- Shuts the top of a box formed by a robot's side plate (the cheek) and a bent stay outside it. The box carries up to 2,600 N m of twist when the arm is swung hard.
- Datum: the shoulder axis, which is level and square to both plates.
- Cheek and stay face each other 32 mm apart.
- The stay's top lies 95 mm below the axis, and is cut out to a radius of 150 mm about it.
- A round motor adapter of 145 mm radius goes in through that cut-out and stands on the cheek behind it, filling the 32 mm gap.
- A gauge pin must pass through a 20 mm hole in the stay, 60 mm behind the axis and 191 mm below it.
- One per robot, 150 a year; indoors.

Left open at the top, the box would warp under twist, so the lid has to follow the cut-out as far as the stay's slanting sides let it, and join both plates along its length.

A rolled arc would fit, but two bends come close enough. The trough has a flat floor out to 56 mm each side, then rises at 40° and ends at 116, straight below the corner where the cut-out meets the stay's top. Its upper face stops 11 mm under that corner, so the last 12 mm of the cut-out's edge on each side has no lid. A strip of full width can't go further, for the stay's inside starts to bend in at 117 and meets the cheek at 154. That leaves an open corner beyond each end of the lid, 38 mm long at the cheek; there the stay's slanting sides, welded to the cheek, join the plates instead. The upper face lies 154 mm below the axis on the floor and passes at 151.6 on the slopes. That keeps it just under the stay's edge, which leaves a ledge for the weld, and at least 6 mm clear of the adapter. The underside, at 164, stays well above the gauge pin's hole.

It is 10 mm S355, cut as a strip 32 wide to fill the gap, and bent round 12 mm. No machining: it is welded in and painted with the turret.

CAD program (CadQuery, mm):

```python
"""Stay lid. A trough under the motor's adapter, between cheek and stay; the shoulder's axis is its z."""

import math
import cadquery as cq


def sin(a):
    return math.sin(math.radians(a))


def cos(a):
    return math.cos(math.radians(a))


STAY_DEPTH = 42
STAY_T = 10
STAY_BEND = 12
STAY_SADDLE = 150
STAY_LID, STAY_LID_T, STAY_LID_SLOPE, STAY_LID_SINK = (56, 116), 10, 40, 4  # how far out it bends and ends


floor, (half, end) = -STAY_SADDLE - STAY_LID_SINK - STAY_LID_T, STAY_LID
tip = floor + (end - half) * sin(STAY_LID_SLOPE) / cos(STAY_LID_SLOPE)

inner_half = half - STAY_LID_T * sin(STAY_LID_SLOPE / 2) / cos(STAY_LID_SLOPE / 2)
inner_end = end - STAY_LID_T * sin(STAY_LID_SLOPE)
inner_tip = tip + STAY_LID_T * cos(STAY_LID_SLOPE)

outer = [(-end, tip), (-half, floor), (half, floor), (end, tip)]
inner = [
    (inner_end, inner_tip),
    (inner_half, floor + STAY_LID_T),
    (-inner_half, floor + STAY_LID_T),
    (-inner_end, inner_tip),
]

lid = (
    cq.Workplane("XY")
    .polyline(outer + inner)
    .close()
    .extrude(STAY_DEPTH - STAY_T)
    # inside of the bends
    .faces(cq.selectors.NearestToPointSelector((0, floor + STAY_LID_T, (STAY_DEPTH - STAY_T) / 2)))
    .edges("|Z")
    .fillet(STAY_BEND)
    # outside of the bends
    .faces("<Y")
    .edges("|Z")
    .fillet(STAY_BEND + STAY_LID_T)
)

result = lid
```
